A lettuce cutter's crossed blades lift out as one cartridge for washing; this part is its body. Datum: centre of the underside, z up, mm.

- It lies on a flat frame with a 179 square opening. Two Ø6 studs stand 6 high at (98.5, −98.5) and (−78, 99); it must seat one way only.
- Six blades run each way, at ±12.7, ±38.1 and ±63.5. They are 0.61 thick, with backs at z 3.42 and edges at z 24.42. Each end is an arc of radius 62.25, centred 40.5 from the middle at z −14, cut off at 99.
- Four strips, 140 x 12 x 3.42, carry the blade ends, centred 95.5 from the middle, each with two M3 screws at ±50.8. They must lie flush.
- Spring clips press on top at z 28, from x ±93 outwards.
- Fingers 172 square pass through the middle.
- Ø25 bosses stand at x ±127.
- Rinsed by hand; acid food.
- 3,000 a year.

The strips pass the cutting force straight to the frame, so this ring only has to place the blades and hold them together. Aluminium A356, gravity die cast, is light to lift out and needs machining only underneath and at the slits.

It is 212 mm square and 28 mm high round a 178 mm opening, which leaves 3 mm beside the fingers. The blades stand in 24 slits cut with a saw of 62.5 mm radius, 0.25 mm more than the blade ends. The arc closes just above the blade's edge, so the slit has a roof that stops the blade from rising and the top face stays unbroken. The slits are 1.6 mm wide, so water reaches both sides of a blade.

Underneath, a recess 3.42 mm deep takes the strips flush, with tapped holes 8.5 mm deep between the slits.

The corners are bevelled down to ears 7 mm high. One stud enters a hole in an ear; the other enters a blind hole under a wall. The two positions aren't symmetrical, so a turned holder won't seat.

The model, in CadQuery:

```python
"""Blade holder."""

from math import radians, tan
import cadquery as cq

DRAFT = 2
STOCK = 1
BLEND_R = 1.5
SLOPE = tan(radians(DRAFT))
BOSS_H = 28
EAR_STUD, STUD_HOLE = (98.5, -98.5), 6.5
KEY_STUD = (-78, 99)  # under the holder's wall, so that the cartridge seats one way only
STUDS = [EAR_STUD, KEY_STUD]
PITCH, CELLS = 25.4, 7
GRID = [(i - CELLS / 2) * PITCH for i in range(1, CELLS)]
HOLDER, HOLDER_H, HOLDER_R, OPENING, OPENING_R = 212, BOSS_H, 3, 178, 4
EAR_H, BEVEL_AT = 7, 131
SLIT_W = 1.6  # wide enough to rinse on both sides of a blade
SLIT_R, SLIT_AT, SLIT_Z = 62.5, 40.5, -14  # arcs left by the slitting saw
RETAINER_L = 140
RETAINER_W = 12
RETAINER_T = 3.42
RETAINER_AT = 95.5
RECESS_H, RECESS_R, RECESS_PLAY = RETAINER_T, 6, 0.5  # the retainers lie flush and rest on the frame's ledge
RECESS, RECESS_W = 2 * RETAINER_AT + RETAINER_W + RECESS_PLAY, RETAINER_L + RECESS_PLAY
SCREW_D = 3
SCREW_DEPTH = 8.5
SCREWS = [-2 * PITCH, 2 * PITCH]


def rounded_rect(width, height, radius):
    return cq.Sketch().rect(width, height).vertices().fillet(radius)


def holder_casting():
    corner = (
        cq.Workplane("XZ")
        .polyline([
            (BEVEL_AT, EAR_H),
            (HOLDER, EAR_H),
            (HOLDER, EAR_H + HOLDER_H),
            (BEVEL_AT - SLOPE * HOLDER_H, EAR_H + HOLDER_H),
        ])
        .close()
        .extrude(HOLDER_H, both=True)
        .edges(cq.selectors.NearestToPointSelector((BEVEL_AT, 0, EAR_H)))
        .fillet(3)
    )
    holder = (
        cq.Workplane("XY", origin=(0, 0, -STOCK))
        .placeSketch(rounded_rect(HOLDER, HOLDER, HOLDER_R))
        .extrude(HOLDER_H + STOCK, taper=DRAFT)
    )
    for angle in (45, 135, 225, 315):
        holder = holder.cut(corner.rotate((0, 0, 0), (0, 0, 1), angle))
    holder = holder.edges().filter(lambda e: e.Center().z > EAR_H - 0.1).fillet(BLEND_R)

    mouth = OPENING + 2 * SLOPE * (HOLDER_H - RECESS_H)
    opening = (
        cq.Workplane("XY", origin=(0, 0, HOLDER_H))
        .placeSketch(rounded_rect(mouth, mouth, OPENING_R))
        .extrude(-HOLDER_H - STOCK, taper=DRAFT)
    )
    rim = mouth / 2 + 0.1
    return (
        holder.cut(opening)
        .edges(cq.selectors.BoxSelector((-rim, -rim, HOLDER_H - 0.1), (rim, rim, HOLDER_H + 0.1)))
        .fillet(BLEND_R)
    )


stock = cq.Workplane("XY").rect(2 * HOLDER, 2 * HOLDER).extrude(-2 * STOCK)
holder = holder_casting().cut(stock)

for width, height in [(RECESS, RECESS_W), (RECESS_W, RECESS)]:
    recess = cq.Workplane("XY").placeSketch(rounded_rect(width, height, RECESS_R)).extrude(RECESS_H)
    holder = holder.cut(recess)

# slits and screw holes of one side
slit = cq.Workplane("YZ").center(SLIT_AT, SLIT_Z).circle(SLIT_R).extrude(SLIT_W / 2, both=True)
side = (
    cq.Workplane("XY", origin=(0, 0, RECESS_H))
    .pushPoints([(x, RETAINER_AT) for x in SCREWS])
    .circle(SCREW_D / 2)
    .extrude(SCREW_DEPTH)
)
for x in GRID:
    side = side.union(slit.translate((x, 0, 0)))
for angle in (0, 90, 180, 270):
    holder = holder.cut(side.rotate((0, 0, 0), (0, 0, 1), angle))

studs = cq.Workplane("XY").pushPoints(STUDS).circle(STUD_HOLE / 2).extrude(EAR_H + 1)
result = holder.cut(studs)
```
